- Upright web of the spar in a drone's detachable outer wing; it keeps two carbon caps apart.
- Datum: the caps' inner end, on the chord line.
- Caps 12 mm wide. Their facing sides lie 24.7 above and 11.5 mm below the chord line at the datum, and 17.3 above and 7.9 below at 935 mm.
- The end rib's face is 1 mm inboard of the datum, with a pocket 7.3 mm deep. The tip rib's face is at 936 mm.
- Ribs meet it from behind at 147 mm (6 thick), 250 mm and 901 mm (3 thick), 7.5° off square, and must join through the web.
- Load at 2.5 g: shear of 320 N from the datum to 147 mm, where a joiner tube bears; then 130 N, falling to nothing at the tip.
- Liquid foam poured into the closed wing must pass the web.
- 80 a year.

The web carries shear between the caps and has to glue well to carbon, ribs and foam. Birch plywood 6 mm thick does this, and the laser cuts every slot in one pass.

- **Outline:** 944 mm long, tapering from 36 to 25 mm high, which leaves 0.1 mm for glue under each cap. The inner end runs 8 mm past the datum into the rib's pocket.
- **Rib slots** take tenons about 0.45 of the web's height. At the first rib 19 mm of height is left: 1.5 x 320 / (6 x 19) = 4.2 MPa. The slots are wider than the ribs because these meet the web at an angle.
- **No other holes inboard of the first rib**, where shear is highest.
- **Thirteen round holes of 15 down to 12 mm** further out let the foam through and save weight. At the first, 1.5 x 130 / (6 x 18.7) = 1.7 MPa.

The model, in CadQuery:

```python
"""Outer spar web."""

import math
import cadquery as cq

GLUE = 0.1  # bond line
PLATE, THIN, STOUT = 3, 2, 6  # frames and light ribs; floors; the wing's spar webs and joiner ribs
SEAM = (553, -42, 330)
TIP = (1499, 110, 236)
SEAM_GAP = 0.6
WING_FOIL = ((0.08, 0.3), (0.04, 0.18))  # upper and lower side: height and length of the nose, in chords
CREST, WEDGE = 0.3, 0.7  # the section is thickest at the first, and straight behind the second
CAP = (12, 1.5)
TENON = 0.45  # height of a rib's tenon and of a web's holes, in heights of the spar
NARROWEST = 0.72  # width of the narrowest mortise that the laser cuts, in thicknesses of the web
OUTER_RIB_X = 711
SEAM_RIB_W = 14
WEB_SEAT = 8  # how far a spar web runs past the caps' end toward a printed rib, whose face is 1 from that end
AILERON = dict(x=1135, length=630, chord=54)
WEB_AHEAD, WEB_BEYOND = 11, 7  # rear web, from the hinge line and past the surface's ends

OUTER = (((SEAM[0] + SEAM_GAP, *SEAM[1:]), TIP), WING_FOIL)


def station(panel, x):
    """Leading edge and chord of a panel at x."""
    (x0, *a), (x1, *b) = panel[0]
    return [u + (v - u) * (x - x0) / (x1 - x0) for u, v in zip(a, b)]


def fullness(u, nose):
    """Height of a side at the fraction u of the chord, and its slope: elliptic nose, parabolic back, straight tail."""
    if u < nose:
        h = math.sqrt(max(1 - (1 - u / nose) ** 2, 1e-12))
        return h, (1 - u / nose) / nose / h
    bow = 1 / ((WEDGE - CREST) * (2 - WEDGE - CREST))
    v = min(max(u, CREST), WEDGE) - CREST
    return 1 - bow * v * v - 2 * bow * v * max(u - WEDGE, 0), -2 * bow * v


def hinge_place(panel, flap):
    """The middle of a hinge line, in the panel: x along it, y toward the trailing edge."""
    edge = lambda x: cq.Vector(x, sum(station(panel, x)), 0)
    along = (edge(flap["x"] + 1) - edge(flap["x"])).normalized()
    camber = (panel[1][0][0] - panel[1][1][0]) / 2 * -fullness(1, CREST)[1]
    aft = cq.Vector(-along.y, along.x, -camber)
    return cq.Plane(origin=edge(flap["x"]) - aft * flap["chord"], xDir=along, normal=along.cross(aft))


OUTER_SPAR = dict(panel=OUTER, x0=OUTER[0][0][0] + SEAM_RIB_W + 1, x1=TIP[0] - THIN - 1, at=CREST, web=STOUT, cap=CAP)


def on_spar(spar, x, side=0):
    """Where a spar meets the upper skin (1), the lower one (-1) or the chord."""
    le, chord = station(spar["panel"], x)
    high, nose = spar["panel"][1][side < 0]
    return cq.Vector(x, le + spar["at"] * chord, side * high * chord * fullness(spar["at"], nose)[0])


def web_edge(spar, x, side):
    """Height of the web's upper or lower edge, under its cap."""
    return on_spar(spar, x, side).z - side * (spar["cap"][1] + 2 * GLUE)


def tenon_at(spar, x):
    """Middle and height of a tenon or a hole in the web."""
    low, high = (web_edge(spar, x, side) for side in (-1, 1))
    return (low + high) / 2, round(TENON * (high - low))


def spar_web(spar, ribs, holes_from, lower=0, upper=0, beyond=0):
    """Plywood between the caps, with a mortise for each rib (x and thickness); its first end's corners and its far end reach on to the end ribs.

    It is whole where the joiner at its first end loads it; further on, its holes lighten it and let the foam through
    """
    x0, x1, thickness = spar["x0"], spar["x1"], spar["web"]
    run = on_spar(spar, x1) - on_spar(spar, x0)
    length = run.Length
    stretch, sweep = length / (x1 - x0), abs(run.y) / (x1 - x0)
    corners = ((-lower, x0, -1), (length + beyond, x1, -1), (length + beyond, x1, 1), (-upper, x0, 1))
    web = cq.Workplane("XZ").polyline([(along, web_edge(spar, x, side)) for along, x, side in corners]).close()
    for x, thick in ribs:
        middle, high = tenon_at(spar, x + thick / 2)
        width = round(max(thick * stretch + thickness * sweep + 2 * GLUE, NARROWEST * thickness), 1)
        web = web.moveTo((x + thick / 2 - x0) * stretch, middle).rect(width, high + 2 * GLUE)
    for x in range(holes_from, int(x1) - 25, 50):
        middle, high = tenon_at(spar, x)
        if all(abs(x - at - thick / 2) > 20 for at, thick in ribs):
            web = web.moveTo((x - x0) * stretch, middle).circle(high / 2)
    return web.extrude(thickness / 2, both=True)


def make_outer_spar_web():
    ribs = [(OUTER_RIB_X, STOUT), *((FLAP_RIB_X[f"Aileron {name} rib"], PLATE) for name in ("inner", "outer"))]
    return spar_web(OUTER_SPAR, ribs, OUTER_RIB_X + 55, WEB_SEAT, WEB_SEAT, 0.55)


def end_rib_x(panel, flap, end):
    """Where the rib stands that carries the rear web's first (-1) or last (1) end."""
    hinge = hinge_place(panel, flap)
    xs = [hinge.toWorldCoords((end * (flap["length"] / 2 + WEB_BEYOND), -y, 0)).x for y in (WEB_AHEAD, WEB_AHEAD + PLATE)]
    return max(xs) + GLUE / 2 if end > 0 else min(xs) - GLUE / 2 - PLATE


FLAP_RIB_X = {"Aileron inner rib": end_rib_x(OUTER, AILERON, -1), "Aileron outer rib": end_rib_x(OUTER, AILERON, 1)}

result = make_outer_spar_web()
```
